Where the leads leave a servo motor's case, they pass through an opening into a metal plinth. A seal is needed round that opening. All sizes are centred on it.

- The opening is 20 x 24 mm with 5 mm corner radii, the same in both pieces.
- The plinth's underside has a recess round it, 26 x 30 mm with 8 mm corner radii and 0.8 mm deep. The case roof opposite is flat.
- Plinth and roof must touch metal to metal, since the joint carries the protective earth.
- It must keep out dust and splashing water at about 105 °C, and go back after a repair.
- 800 a year.

Silicone stands the heat and springs back when the joint is opened. At 800 a year it is laser-cut from sheet, which needs no tool.

The sheet is 1 mm thick in a 0.8 mm recess, so the seal is squeezed by 0.2 mm, a fifth of its height, and the metal faces still close. Rubber doesn't shrink in volume, so it needs somewhere to go: the 2 mm wide ring has a section of 2 mm², and the recess offers 3 x 0.8 = 2.4 mm².

The outline is 25.6 x 29.6 mm, which leaves 0.2 mm to the recess wall all round and centres the ring as it is laid in. Its inner edge stands 0.8 mm back from the opening, so it can spread without reaching the leads.

The part in build123d (millimetres):

```python
"""Plinth gasket."""

from build123d import *

WINDOW_W = 20
WINDOW_L = 24
WINDOW_R = 5
PLINTH_GASKET_T = 1
PLINTH_GASKET_W = 2
GASKET_PLAY = 0.2
GASKET_RECESS_W = 3


def window(margin=0.0):
    """The opening for one receptacle's leads, or an outline this far outside it."""
    with BuildSketch(mode=Mode.PRIVATE) as outline:
        RectangleRounded(WINDOW_W + 2 * margin, WINDOW_L + 2 * margin, WINDOW_R + margin)
    return outline.sketch


outer = GASKET_RECESS_W - GASKET_PLAY
with BuildPart() as gasket:
    with BuildSketch():
        add(window(outer))
        add(window(outer - PLINTH_GASKET_W), mode=Mode.SUBTRACT)
    extrude(amount=PLINTH_GASKET_T)

result = gasket.part
```
